A drone's rear motors must stand well above their low folding arms. This part lifts the motor and also closes the arm's open top. The same part should serve left and right, so 100,000 are needed a year.

Datum: the arm's hinge axis and underside; x outward, z up.
- The arm is an ABS trough with its rim at z 9.6. Inside, its half width is 4.3 at x 10 and 4.7 at x 62. It ends in a round bowl, 22.6 across outside and 20.2 inside at the rim, centred at x 78.
- The hinge's root fills everything up to x 5.2.
- Screws of 1.4 mm rise from below at x 16 and 60 (meeting this part at z 2.6) and x 86.3 (at z 9.6).
- Motor axis x 78, seat z 26.4; stator 15 across, 18 mm bell turning from z 30.2; three M1.6 on a 9.4 circle; under the seat turn a shaft clip, 4 across, and the shaft's end, 1.4 down; the leads go down inside, and their plug needs a hole 2.2 x 5.
- Folded, a shoulder of the hull covers x 48 to 66 above z 12.6.
- Knock: 15 N sideways at the motor.

With post and roof in one piece, the motor's side load passes into the arm along the whole length of the joint. The arm is ABS, so I choose ABS too and cement them; everything is symmetric about the arm's middle, and one mould serves both sides.

The roof strip reaches z 11.8 at its ridge, 0.8 mm under the shoulder. Two lips, 1.4 mm deep, run inside the trough's walls from x 10 to 62 with 0.06 mm for cement. This turns the arm into a closed box, which resists the twist of a sideways knock.

The post is a hollow cup, 22.5 mm across below and stepped to under 20 above, with 1 mm walls. Two inner ribs reach into the bowl and centre it, and a boss at x 86.3 lets the last screw pull down its far side. All this opens downward, so the core draws straight out.

On top, a recess 17 across and 3.3 deep holds the motor; its rim stays 0.5 mm under the bell.

CAD program (build123d, mm):

```python
"""Rear post. The rear arm's roof, with the post that lifts its motor."""

import math
from build123d import *

WALL, RIB = 1.2, 1.05
SKIN = 1  # the post's wall
DRAFT = 1.0
RIB_DRAFT = 0.6
GAP = 0.1
REAR_L = 78
ROOT_R, TIP_HALF, ARM_EDGE, ARM_H, RIDGE_HALF, BLEND_R = 5.5, 6, 10.4, 11.8, 2.2, 9
POST_R, POST_STEP, NECK_R, POST_TOP, REAR_SPLIT = 11.3, 22.4, 9.9, 29.7, 9.6
SEAT_D, SEAT_DEPTH, SEAT_RELIEF, LEAD_HOLE_R, LEAD_HOLE = 17, 3.3, 5, 7.1, (2.2, 5)  # the hole passes the motor's plug
ARM_ROOM_X = 6
DIMPLE_H = 2.6
ARM_SCREWS = (16, 38, 60)
POST_SCREW_R = 8.3
LIP_H, LIP_SPAN, LIP_GAP = 1.4, (10, 62), 0.06  # the rear arm's roof laps into its trough
BOLT_CIRCLE, BOLT_D = 9.4, 1.6  # three M1.6
SMALL = (1.4, 1.1, 1.6, 3.1, 3.2)
FRONT_SCREWS = [(x, DIMPLE_H) for x in ARM_SCREWS]
REAR_SCREWS = [*FRONT_SCREWS[::2], (REAR_L + POST_SCREW_R, REAR_SPLIT)]
CUT = Mode.SUBTRACT


def tan(degrees):
    return math.tan(math.radians(degrees))


def polar(radius, degrees):
    return radius * math.cos(math.radians(degrees)), radius * math.sin(math.radians(degrees))


def round_about(corners):
    """Each corner with the unit vectors toward its two neighbours, and its radius."""
    points = [Vector(*c[:2]) for c in corners]
    for k, here in enumerate(points):
        yield here, (points[k - 1] - here).normalized(), (points[(k + 1) % len(points)] - here).normalized(), (*corners[k], 0)[2]


def profile(corners, plane=Plane.XY):
    """A face through corners (x, y) or (x, y, radius)."""
    runs, edges = [], []
    for here, back, on, r in round_about(corners):
        half = back.get_angle(on) / 2
        runs.append([here + back * r / tan(half), here + (back + on).normalized() * (r / math.sin(math.radians(half)) - r), here + on * r / tan(half)] if r else [here])
    for run, following in zip(runs, runs[1:] + runs[:1]):
        edges += [Edge.make_three_point_arc(*run)] if len(run) > 1 else []
        edges.append(Edge.make_line(run[-1], following[0]))
    return plane * Face(Wire(edges))


def inset(corners, by):
    """Anticlockwise corners moved inward by one distance, or by one for each."""
    moved = []
    for (here, back, on, r), d in zip(round_about(corners), by if isinstance(by, list) else [by] * len(corners)):
        a, b = Vector(back.Y, -back.X), Vector(-on.Y, on.X)
        p = here + (a + b) * d / (1 + a.dot(b))
        moved.append((p.X, p.Y, r and max(r - d * math.copysign(1, on.cross(back).Z), 0.2)))
    return moved


def oblong(x0, x1, y0, y1, r=0):
    return [(x0, y0, r), (x1, y0, r), (x1, y1, r), (x0, y1, r)]


def centred(w, l, r=0, y=0):
    return oblong(-w / 2, w / 2, y - l / 2, y + l / 2, r)


def level(z):
    return Plane.XY.offset(z)


def across(y):
    """The plane of (x, z) at y."""
    return Plane.XZ.offset(-y)


def lofted(sections, ruled=True):
    with BuildPart() as body:
        loft(sections, ruled=ruled)
    return body.part


def prism(corners, z0, z1, draft=RIB_DRAFT, plane=level):
    """True to its corners at z0, and growing by the draft toward z1."""
    return lofted([profile(corners, plane(z0)), profile(inset(corners, -abs(z1 - z0) * tan(draft)), plane(z1))])


def peg(at, d, z0, z1, draft=RIB_DRAFT):
    """Round, d across at z0, and growing by the draft toward z1."""
    plane, h = Plane((*at, z0), z_dir=(0, 0, z1 - z0)), abs(z1 - z0)
    return Solid.make_cone(d / 2, d / 2 + h * tan(draft), h, plane) if draft else Solid.make_cylinder(d / 2, h, plane)


def pilot_hole(at, d, z0, z1):
    """A cored hole for a thread-forming screw, d across at its mouth z0."""
    return peg(at, d, z0, z1, -0.55)


def rib(x0, x1, y0, y1):
    """The plan of a rib along x (y0 == y1) or along y (x0 == x1)."""
    return oblong(x0, x1, y0 - RIB / 2, y1 + RIB / 2) if y0 == y1 else oblong(x0 - RIB / 2, x1 + RIB / 2, y0, y1)


def turned(outline):
    """A body of revolution about z through corners (radius, z)."""
    with BuildPart() as body:
        revolve(profile(outline, Plane.XZ), Axis.Z)
    return body.part


def arm_plan(length, head_r, depth, z):
    """Root, tapered beam and round head, blended; depth lies inside the widest outline, head_r is the head's own radius."""
    root, tip, blend = ROOT_R - depth, TIP_HALF - depth, BLEND_R + depth
    centre = Vector(length - math.sqrt((head_r + blend) ** 2 - (tip + blend) ** 2), tip + blend)
    joint = centre + (Vector(length, 0) - centre).normalized() * blend
    with BuildSketch(level(z)) as plan:
        with BuildLine():
            ThreePointArc((0, root), (-root, 0), (0, -root))
            for s in (1, -1):
                Line((0, s * root), (centre.X, s * tip))
                TangentArc((centre.X, s * tip), (joint.X, s * joint.Y), tangent=(1, 0))
            ThreePointArc((joint.X, joint.Y), (length + head_r, 0), (joint.X, -joint.Y))
        make_face()
    return plan.sketch.face()


def arm_beam(length, head_r, depth, z0, z1):
    """The plan drawn up with draft; depth is counted at z0."""
    return lofted([arm_plan(length, head_r - d, d, z) for z, d in ((z0, depth), (z1, depth + (z1 - z0) * tan(DRAFT)))])


def ridge(length, start=0, drop=0, narrow=0.25):
    """The bevelled ridge on an arm's back."""
    rows = ((start, ROOT_R - narrow), (length, TIP_HALF - narrow))
    low, top = ARM_EDGE - drop, ARM_H - drop
    return lofted([profile([(-w, low - 0.3), (w, low - 0.3), (w, low), (RIDGE_HALF, low + (top - low) * (w - RIDGE_HALF) / (w + narrow - 0.25 - RIDGE_HALF)),
                            (-RIDGE_HALF, low + (top - low) * (w - RIDGE_HALF) / (w + narrow - 0.25 - RIDGE_HALF)), (-w, low)], Plane.YZ.offset(x)) for x, w in rows])


def bolt_circle(x=0):
    return [(x + u, v) for u, v in (polar(BOLT_CIRCLE / 2, a) for a in (0, 120, 240))]


def motor_recess(length, rim):
    return peg((length, 0), SEAT_D, rim - SEAT_DEPTH, rim + 3, DRAFT)


def motor_holes(length, rim):
    """Through the seat: three screws, the clip's relief and the leads."""
    z0, z1 = rim - SEAT_DEPTH - WALL - 0.3, rim - SEAT_DEPTH + 0.3
    leads = [(x + length - LEAD_HOLE_R, y, r) for x, y, r in centred(*LEAD_HOLE, 0.8)]
    return [peg((length, 0), SEAT_RELIEF, z0, z1, 0), prism(leads, z0, z1, 0), *(peg(at, BOLT_D + 0.2, z0, z1, 0) for at in bolt_circle(length))]


def arm_bosses(screws, top):
    _, pilot, _, _, boss = SMALL
    return [peg((x, 0), boss, z, top) for x, z in screws], [pilot_hole((x, 0), pilot, z, z + 6.4) for x, z in screws]


def roof_lips():
    """Two lips lap the trough's walls and are cemented to them, which closes the rear arm into a box."""
    taper = (TIP_HALF - ROOT_R) / (REAR_L - math.sqrt((POST_R + BLEND_R) ** 2 - (TIP_HALF + BLEND_R) ** 2))
    wall = lambda x: ROOT_R + taper * x - WALL - (ARM_H - REAR_SPLIT + LIP_H) * tan(DRAFT) - LIP_GAP
    x0, x1 = LIP_SPAN
    lip = prism([(x0, wall(x0) - RIB), (x1, wall(x1) - RIB), (x1, wall(x1)), (x0, wall(x0))], REAR_SPLIT - LIP_H, REAR_SPLIT + 0.3, DRAFT)
    return [lip, lip.mirror(Plane.XZ)]


def roof_hollow():
    """It cores out the ridge between the lips."""
    return prism(oblong(ARM_ROOM_X + 2, REAR_L - POST_R - 2, 0.4 - RIDGE_HALF, RIDGE_HALF - 0.4), ARM_H - WALL, REAR_SPLIT - 0.1, 45)


def post_body(depth, top):
    lean = (POST_STEP - REAR_SPLIT) * tan(DRAFT)
    r, neck, step = POST_R - 0.05 - depth, NECK_R - depth, POST_STEP - depth
    foot = REAR_SPLIT + (0.3 if depth == 0 else -0.5)
    return Pos(REAR_L, 0) * turned([(0, foot), (r, foot), (r - lean, step, 0.4), (neck, step), (neck - (top - step) * tan(2), top), (0, top)])


bosses, pilots = arm_bosses(REAR_SCREWS[:-1], ARM_H - 0.6)
(x, z), ceiling = REAR_SCREWS[-1], POST_TOP - SEAT_DEPTH - WALL
with BuildPart() as post:
    add(arm_beam(REAR_L, POST_R + (ARM_H - REAR_SPLIT) * tan(DRAFT), (ARM_H - REAR_SPLIT) * tan(DRAFT), REAR_SPLIT, ARM_EDGE))
    add([ridge(REAR_L - 6), post_body(0, POST_TOP)])
    split(bisect_by=Plane.YZ.offset(ROOT_R - GAP))
    add([post_body(SKIN, ceiling), roof_hollow(), motor_recess(REAR_L, POST_TOP)], mode=CUT)
    add([*bosses, *roof_lips()])
    add(prism(rib(ARM_SCREWS[-1], REAR_L - POST_R + WALL - 0.3, 0, 0), REAR_SPLIT - 2, ARM_H - 0.6))
    # The last screw draws the post's far side down on the elbow
    add(prism(oblong(x - 1.4, x + 4, -1.5, 1.5, 1.2), z, ceiling + 0.3) & post_body(WALL / 2, POST_TOP))
    # Two ribs reach into the elbow and centre the post on it
    r = POST_R - WALL
    web = [(r - 1.5, REAR_SPLIT - 1.2), (r - 0.5, REAR_SPLIT - 1.2), (r - 0.15, REAR_SPLIT), (r + 0.3, REAR_SPLIT), (r + 0.3, POST_STEP - 0.6),
           (NECK_R - 0.6, POST_STEP - 0.6), (NECK_R - 0.6, ceiling + 0.3), (r - 1.7, ceiling + 0.3)]
    add([Pos(REAR_L, 0) * Rot(0, 0, a) * (lofted([profile(web, across(y)) for y in (-1, 1)]) & prism(rib(0, POST_R, 0, 0), REAR_SPLIT - 2, POST_TOP)) for a in (110, -110)])
    add([*pilots, pilot_hole((x, 0), SMALL[1], z, z + 6.4), *motor_holes(REAR_L, POST_TOP)], mode=CUT)

result = post.part
```
